On top of a valve actuator, a clear plastic cap covers a red position marker, and both need protection from knocks. Heights are from the pipe's axis. The housing's flat top is at 151 mm, with an M20 x 1 thread going down to 139 mm. The cap is 13.6 mm across and reaches 175.5 mm; its flange, 18.6 mm across, has its top at 139 mm and must be held exactly there, to squeeze an O-ring beneath. The marker's tip stands at 161 mm when the valve is shut and 171 mm when it is open, and must be seen from both sides. Daily washdown with hot water and foam. Supply 3,000 a year, removable for service.

Knocks and foam call for steel, so the guard is turned from 304 bar and blasted; two straight milling cuts then open the windows.

A 22 mm collar lands on the housing's top and fixes the foot at 139 mm. The O-ring's squeeze is thus set by the part and not by the fitter's hand. Ten millimetres of thread hold it, with a 2 mm relief under the collar so that it seats flat.

Above the collar the guard is 19 mm across with a 14 mm bore, which clears the cap by 0.2 mm all round. The windows run from 157 to 175 mm, past both positions of the marker's tip. Two posts, 10 mm wide, remain between them and carry a 3 mm solid roof that takes blows from above.

CAD program (CadQuery, mm):

```python
"""Guard."""

import cadquery as cq

TOP_Z = 151
GUARD_D, GUARD_TOP_Z, POST_W, WINDOW_Z, WINDOW_TOP_Z = 19, 179.5, 10, 157, 175
GUARD_BORE, GUARD_ROOF_Z, GUARD_COLLAR_D, GUARD_COLLAR_H = 14, 176.5, 22, 3
GUARD_THREAD_D = 20
GUARD_FOOT_Z = 139
GUARD_RELIEF_D = 18.4
FINE_RELIEF_W = 2

windows = (
    cq.Workplane("XY", origin=(0, 0, WINDOW_Z))
    .rarray(POST_W + GUARD_D, 1, 2, 1)
    .rect(GUARD_D, GUARD_D)
    .extrude(WINDOW_TOP_Z - WINDOW_Z)
)

guard = (
    cq.Workplane("XY", origin=(0, 0, GUARD_FOOT_Z))
    .circle(GUARD_THREAD_D / 2)
    .extrude(TOP_Z - FINE_RELIEF_W - GUARD_FOOT_Z)
    .faces(">Z").workplane()
    .circle(GUARD_RELIEF_D / 2)
    .extrude(FINE_RELIEF_W)
    .faces(">Z").workplane()
    .circle(GUARD_COLLAR_D / 2)
    .extrude(GUARD_COLLAR_H)
    .faces(">Z").workplane()
    .circle(GUARD_D / 2)
    .extrude(GUARD_TOP_Z - TOP_Z - GUARD_COLLAR_H)
    .faces("<Z or >Z").edges().chamfer(0.6)
    .faces("<Z").workplane()
    .hole(GUARD_BORE, GUARD_ROOF_Z - GUARD_FOOT_Z)
    .cut(windows)
)

result = guard
```
